In a three-axis camera mount, this arm hangs from the pan motor and carries the roll motor behind the camera. Datum: where roll and tilt axes cross; y back, z up.

- Pan rotor: its face is at z = 35.5, its axis at y = 14. Three M2 screws come from below, on a 6 mm radius, at 30, 150 and 270 degrees from +x.
- Roll motor: 20 mm in diameter, on the y axis, from y = 33 to 42.5. Three M2 screws from behind on a 7 mm radius, at the same angles; its 1.8 mm lead leaves the back at z = 7. Its rotor carries a yoke, whose rear face is at y = 33.
- Leads come down the pan axis, go out to the rear at z = 25 and in again on the roll axis, through bushes 6 mm outside. A duct covers them, on two M2 screws at x = ±7, z = 14.
- Stop pins, 1.5 x 4 mm: one upright, 11.2 mm behind the pan axis; one facing forward, 12 mm above the roll axis. Each stands out 1.8 mm.

Under the pan motor, the moving camera and yoke reach up to z = 24. The arm carries about 100 g, roll motor included. 300 a year.

Any flex here shows in the picture, and both motor faces must stay square to each other. So I mill the arm as one piece from 6061-T6 and anodise it. At 300 a year no casting tool is needed.

It is an angle, 26 mm wide: a 5 mm top leg under the pan rotor and a 5 mm spine down the back. The top leg's underside is at z = 30.5, which leaves 6.5 mm over the camera. The leads turn to the rear in that room, so the M2 heads sink into recesses 2 mm deep, where no lead rubs on them.

Below, the spine thickens into a cup for the roll motor. Its 20.6 mm bore leaves 0.3 mm all round, with a wall of 2.7 mm and a floor of 2.5. Its front edge, at y = 33.5, stays 0.5 mm off the turning yoke.

Lead holes are 6 mm for the bushes. The duct's blind threads lie above the cup, where the metal is about 11 mm thick. Pin holes 2.2 mm deep leave the pins 1.8 proud.

The part in build123d (millimetres):

```python
"""Pan arm."""

import math
from build123d import *

PITCH = {1.6: 0.35, 2: 0.4, 2.5: 0.45, 3: 0.5, 4: 0.7}
TAPPED = {"fork": 6, "latch bar": 4.5, "bracket": 6, "post": 8, "side cap": 4, "channel cover": 2.8, "pan cover": 4.5}  # depths of the blind threads
CLEAR = {1.6: 1.8, 2: 2.2, 2.5: 2.7, 3: 3.2}
BODY_Z = 310  # underside of the aircraft's body, from the ground; the camera mount hangs below it
TRAY_T = 2
POST_L = 82
TRAY_Z = BODY_Z - POST_L - TRAY_T
GIMBAL_Z = 148.5
HANGER_L = 18
MOUNT_T = 1.5
DAMPER_GAP = 9
MOUNT_Z = TRAY_Z - HANGER_L - MOUNT_T
FLOAT_Z = MOUNT_Z - DAMPER_GAP - MOUNT_T
DRIVE_L = 9.5
DRIVE_ROOM = 20.6
LEAD_AT, LEAD_HOLE = (0, 7), 3.2  # their own leads leave the stators' backs
STATOR_SCREWS = [(7 * math.cos(math.radians(a)), 7 * math.sin(math.radians(a))) for a in (30, 150, 270)]
ROTOR_SCREWS = [(6 * math.cos(math.radians(a)), 6 * math.sin(math.radians(a))) for a in (30, 150, 270)]
HOUSING_D, HOUSING_WALL, RUN_GAP = 26, 2.5, 0.5
PAN_Y = 14  # the pan axis goes through the centre of mass of all that it carries
PAN_STOP_R = 11.2
ROLL_STOP_R = 12
STOP_D = 1.5
STOP_SEAT = 2.2
PAN_TOP, PAN_T = FLOAT_Z - GIMBAL_Z - HOUSING_WALL - DRIVE_L, 5
ROLL_Y = 33
STOP_PINS = [Pos(0, PAN_Y + PAN_STOP_R, PAN_TOP), Pos(0, ROLL_Y + RUN_GAP, ROLL_STOP_R) * Rot(90, 0, 0)]
PAN_BACK = ROLL_Y + DRIVE_L + HOUSING_WALL
PAN_WIRE_Z = 25
WIRE_WAY = 6
HEAD_ROOM = 4.2
PAN_RECESS = 2
DUCT_SCREWS = [(-7, 14), (7, 14)]
UP = (Align.CENTER, Align.CENTER, Align.MIN)
DOWN = (Align.CENTER, Align.CENTER, Align.MAX)


def outline(*corners):
    """A polygon; a corner's third number is its radius."""
    points, ends, edges = [Vector(c[0], c[1]) for c in corners], [], []
    for corner, before, p, after in zip(corners, points[-1:] + points, points, points[1:] + points[:1]):
        back, on, r = (before - p).normalized(), (after - p).normalized(), corner[2] if len(corner) > 2 else 0
        half = math.radians(back.get_angle(on)) / 2
        ends.append((p + back * (r / math.tan(half)), p + on * (r / math.tan(half))))
        if r:
            edges.append(Edge.make_three_point_arc(ends[-1][0], p + (back + on).normalized() * (r / math.sin(half) - r), ends[-1][1]))
    edges += [Edge.make_line(a[1], b[0]) for a, b in zip(ends, ends[1:] + ends[:1])]
    face = Face(Wire(edges))
    return face if face.normal_at().Z > 0 else -face


def spun(*corners):
    """A half section, in radius and height, ready to revolve about Z."""
    return Plane.XZ * outline(*corners)


def drilled(d, depth):
    """A drill's hole below the origin, with its point."""
    with BuildPart() as hole:
        revolve(spun((0, 0), (d / 2, 0), (d / 2, -depth), (0, -depth - 0.3 * d)), Axis.Z)
    return hole.part


def tapped(d, depth):
    """A blind thread below the origin, drilled three pitches deeper."""
    with BuildPart() as hole:
        add(drilled(d - PITCH[d], depth + 3 * PITCH[d]))
        Cylinder(d / 2, depth, align=DOWN)
    return hole.part


r, front, under, spine = HOUSING_D / 2, ROLL_Y + RUN_GAP, PAN_TOP - PAN_T, PAN_BACK - 5
with BuildPart() as arm:
    with BuildSketch(Plane.YZ):
        add(outline((PAN_Y - r, PAN_TOP), (PAN_BACK, PAN_TOP, 6), (PAN_BACK, -r), (front, -r), (front, r + 1.5, 2), (spine, r + 5, 5), (spine, under, 5), (PAN_Y - r, under)))
    extrude(amount=r, both=True)
    with BuildSketch():
        with Locations((0, PAN_Y + 30)):
            SlotCenterToCenter(60, HOUSING_D, rotation=90)
    extrude(amount=60, both=True, mode=Mode.INTERSECT)
    with BuildSketch(Plane.XZ):
        with Locations((0, 30)):
            SlotCenterToCenter(60, HOUSING_D, rotation=90)
    extrude(amount=60, both=True, mode=Mode.INTERSECT)
    with BuildSketch(Plane.XZ.offset(-front)):  # the roll motor's room
        Circle(DRIVE_ROOM / 2)
    extrude(amount=RUN_GAP - DRIVE_L, mode=Mode.SUBTRACT)
    with BuildSketch(Plane.XZ.offset(-PAN_BACK)):  # cable ways and screw holes
        with Locations((0, 0), (0, PAN_WIRE_Z)):
            Circle(WIRE_WAY / 2)
        with Locations(LEAD_AT):
            Circle(LEAD_HOLE / 2)
        with Locations(*STATOR_SCREWS):
            Circle(CLEAR[2] / 2)
    extrude(amount=8, mode=Mode.SUBTRACT)
    with Locations(*[Plane((x, PAN_BACK, z), z_dir=(0, 1, 0)) for x, z in DUCT_SCREWS]):
        add(tapped(2, TAPPED["pan cover"]), mode=Mode.SUBTRACT)
    with Locations((0, PAN_Y, under)):
        Cylinder(WIRE_WAY / 2, PAN_T, align=UP, mode=Mode.SUBTRACT)
        with Locations(*ROTOR_SCREWS):
            Cylinder(CLEAR[2] / 2, PAN_T, align=UP, mode=Mode.SUBTRACT)
            Cylinder(HEAD_ROOM / 2, PAN_RECESS, align=UP, mode=Mode.SUBTRACT)
    with Locations(*STOP_PINS):
        Cylinder(STOP_D / 2 + 0.05, STOP_SEAT, align=DOWN, mode=Mode.SUBTRACT)

result = arm.part
```
